- Joins a servo motor to a right-angle gearbox and keeps their shafts in line.
- Datum: the common shaft axis.
- Motor: 130 square flange with 10 mm corner radii; pilot 110 diameter, 6 high; four M8 screws on a 145 circle, at 45° to the square's sides; shaft 22 diameter, 55 long.
- Gearbox: pilot bore 100 diameter, 5 deep; four M8 threads, 16 deep, on a 136 circle, in line with the middles of the motor's sides.
- The gearbox's hollow input is 40 in diameter and stands 16 out of its face. It must stay clear of the motor's pilot.
- Load: the weight of an 8.4 kg motor, in any direction, and its torque of 7.16 N m rated.
- Dusty indoor air.
- 30 a year.

Both pilots must be concentric, so this is a turned part, in C45. The gearbox side has a spigot of 99.94, 4 high. The motor side has a 110 recess, 7 deep for a 6 mm pilot, so the motor seats on its face.

Thickness follows from the gearbox's input. At 28 mm, the input ends 12 from the motor's face and 6 from its pilot, and the shaft still enters it by 43. A 60 bore clears the 40 input.

The two bolt circles nearly coincide, so the patterns are turned 45° apart. The gearbox screws go in first. Their heads would foul the motor's flange, so they sit in counterbores 15 wide and 10 deep. The motor's screws then enter four M8 threads.

A 180 outside diameter covers the motor's rounded corners, which reach about 176. Blackening protects the steel without adding thickness to the pilots.

The part in build123d (millimetres):

```python
"""Motor flange. Between the right-angle gearbox and its motor, whose face is z = 0."""

import math
from build123d import *

CLEAR = {3: 3.4, 4: 4.5, 5: 5.5, 6: 6.6, 8: 9, 10: 11, 12: 13.5, 16: 17.5}  # ISO 273 medium holes
LEAD_IN = 1  # chamfer on bores and spigots
PILOT_PLAY = 0.06  # taken off every spigot
MOTOR_PILOT_D = 110
MOTOR_PCD = 145
ADAPTER_D, ADAPTER_T, ADAPTER_BORE = 180, 28, 60
ADAPTER_PILOT_D, ADAPTER_PILOT_H, ADAPTER_PCD = 100, 4, 136  # M8
ADAPTER_RECESS, ADAPTER_CBORE_D, ADAPTER_CBORE_DEPTH = 7, 15, 10
HANGING = (Align.CENTER, Align.CENTER, Align.MAX)


def polar(radius, angle):
    return radius * math.cos(math.radians(angle)), radius * math.sin(math.radians(angle))


def bolt_circle(pcd, count, start=0):
    return [polar(pcd / 2, start + 360 * k / count) for k in range(count)]


def at_height(points, z):
    return [(x, y, z) for x, y in points]


MOTOR_HOLES = bolt_circle(MOTOR_PCD, 4, 45)
ADAPTER_HOLES = bolt_circle(ADAPTER_PCD, 4)


def drill(points, z, d, depth=None):
    with Locations(*at_height(points, z)):
        Hole(d / 2, depth)


def pilot_bore(place, d, depth, lead=LEAD_IN):
    """A bore or recess down from the place, with its lead-in."""
    with Locations(place):
        Cylinder(d / 2, depth, align=HANGING, mode=Mode.SUBTRACT)
        Cone(d / 2 - lead, d / 2 + lead, 2 * lead, align=HANGING, mode=Mode.SUBTRACT)


def underside(x, y):
    return Pos(x, y, 0) * Rot(180, 0, 0)


def half_section(points):
    """(radius, z) corners, ready to revolve about Z."""
    with BuildSketch(Plane.XZ) as section:
        Polygon(*points, align=None)
    return section.sketch


ADAPTER_SPIGOT_D = ADAPTER_PILOT_D - PILOT_PLAY
ADAPTER_OUTSIDE = [(ADAPTER_SPIGOT_D / 2 - LEAD_IN, ADAPTER_T + ADAPTER_PILOT_H), (ADAPTER_SPIGOT_D / 2, ADAPTER_T + ADAPTER_PILOT_H - LEAD_IN), (ADAPTER_SPIGOT_D / 2, ADAPTER_T),
                   (ADAPTER_D / 2 - LEAD_IN, ADAPTER_T), (ADAPTER_D / 2, ADAPTER_T - LEAD_IN), (ADAPTER_D / 2, LEAD_IN), (ADAPTER_D / 2 - LEAD_IN, 0)]

with BuildPart() as part:
    revolve(half_section([(ADAPTER_BORE / 2, 0), (ADAPTER_BORE / 2, ADAPTER_T + ADAPTER_PILOT_H), *ADAPTER_OUTSIDE]), Axis.Z)
    pilot_bore(underside(0, 0), MOTOR_PILOT_D, ADAPTER_RECESS)
    drill(MOTOR_HOLES, 0, 8)
    drill(ADAPTER_HOLES, 0, CLEAR[8])
    drill(ADAPTER_HOLES, 0, ADAPTER_CBORE_D, ADAPTER_CBORE_DEPTH)

result = part.part
```
